The slot along the top of a linear stage must stay closed while the carriage passes through it. This part is the flexible closure. One is needed per stage, 1,500 a year.

Measured from the motor end of the 439 mm base:
- It rests on two ledges in a recess 50.6 mm wide. Magnetic bands in the ledges hold it down.
- The carriage lifts it 8 mm over rollers 27.5 mm either side of the carriage's middle. It must lie flat again within 65 mm of that middle.
- M3 screws hold each end, 5 mm from the base's ends and 16 mm either side of the centreline. Its length must adjust by 1 mm at each end.
- The bearing plate at the motor end and the end cap at the far end stand against the base's ends and rise higher than the strip.
- Every pass bends it up and down again; ten million double strokes are wanted.
- Dust, small chips and grease, 5 to 40 °C.

It has to be magnetic, springy and rustproof at once. Full-hard 301 stainless is all three, because rolling makes it magnetic.

Thickness follows from bending. Bends of 40 mm radius with a 22° slope between them bring the strip down flat about 63 mm from the carriage's middle. At 0.1 mm thickness the stress is 193,000 x 0.1 / (2 x 40) = 241 MPa, low for full-hard strip, though its life still has to be tested. Twice the thickness would double it.

The width is 50 mm, which leaves 0.3 mm to the recess on each side. The screw holes are 5 mm for M3, which lets each end shift by 1 mm either way while the length is set. The ends stop 1.2 mm short of the base's ends, so an end shifted 1 mm outward still clears the bearing plate or the end cap by 0.2 mm. With a plain 0.2 mm gap it would meet them 0.8 mm too soon.

It is laser-cut flat, and its edges are rounded and polished, since a fatigue crack would start there. The hump is elastic and exists only as fitted. It takes up 2.3 mm of length, so the flat strip is 436.6 + 2.3 = 438.9 mm long, and the holes at one end are 429 + 2.3 = 431.3 mm from those at the other.

The part in CadQuery (millimetres):

```python
"""Sealing strip. Flat when free; as fitted, it is lifted over the carriage's rollers."""

import math
import cadquery as cq

SIDES = (-1, 1)
CARRIAGE_X = 200
BASE_L = 439
STRIP_END_GAP = 1.2  # leaves 0.2 to the bearing plate or the end cap when an end is set outward by 1
STRIP_Z, STRIP_W = 61.3, 50
STRIP_T, STRIP_HOLE_D = 0.1, 5  # the wide holes let its length be set by 1 at each clamp
END_FIX_X = 5
CLAMP_SCREW_Y = 16
HUMP_RISE, HUMP_HALF, HUMP_R, HUMP_ANGLE = 8, 27.5, 40, 22
HUMP_RUN = HUMP_RISE / math.tan(math.radians(HUMP_ANGLE))
HUMP_TANGENT = HUMP_R * math.tan(math.radians(HUMP_ANGLE / 2))
STRIP_HOLES = [(x, i * CLAMP_SCREW_Y) for x in (END_FIX_X, BASE_L - END_FIX_X) for i in SIDES]


def section(corners):
    """A sketch through corners (u, v) or (u, v, radius)."""
    points = [c[:2] for c in corners]
    sketch = cq.Sketch().polygon(points + points[:1])
    for u, v, radius in (c for c in corners if len(c) == 3):
        sketch = sketch.reset().vertices(cq.selectors.NearestToPointSelector((u, v, 0))).fillet(radius)
    return sketch.reset()


crest, foot = HUMP_HALF + HUMP_TANGENT, HUMP_HALF + HUMP_TANGENT + HUMP_RUN
shift = STRIP_T * math.tan(math.radians(HUMP_ANGLE / 2))


def face(lift, out):
    z = STRIP_Z + lift
    half = [(crest + out, z + HUMP_RISE, HUMP_R + lift), (foot + out, z, HUMP_R + STRIP_T - lift)]
    hump = [(CARRIAGE_X - x, v, r) for x, v, r in reversed(half)] + [(CARRIAGE_X + x, v, r) for x, v, r in half]
    return [(STRIP_END_GAP, z), *hump, (BASE_L - STRIP_END_GAP, z)]


strip = (
    cq.Workplane("XZ")
    .placeSketch(section(face(0, 0) + face(STRIP_T, shift)[::-1]))
    .extrude(STRIP_W / 2, both=True)
)
holes = (
    cq.Workplane("XY", origin=(0, 0, STRIP_Z))
    .pushPoints(STRIP_HOLES)
    .circle(STRIP_HOLE_D / 2)
    .extrude(STRIP_T)
)

result = strip.cut(holes)
```
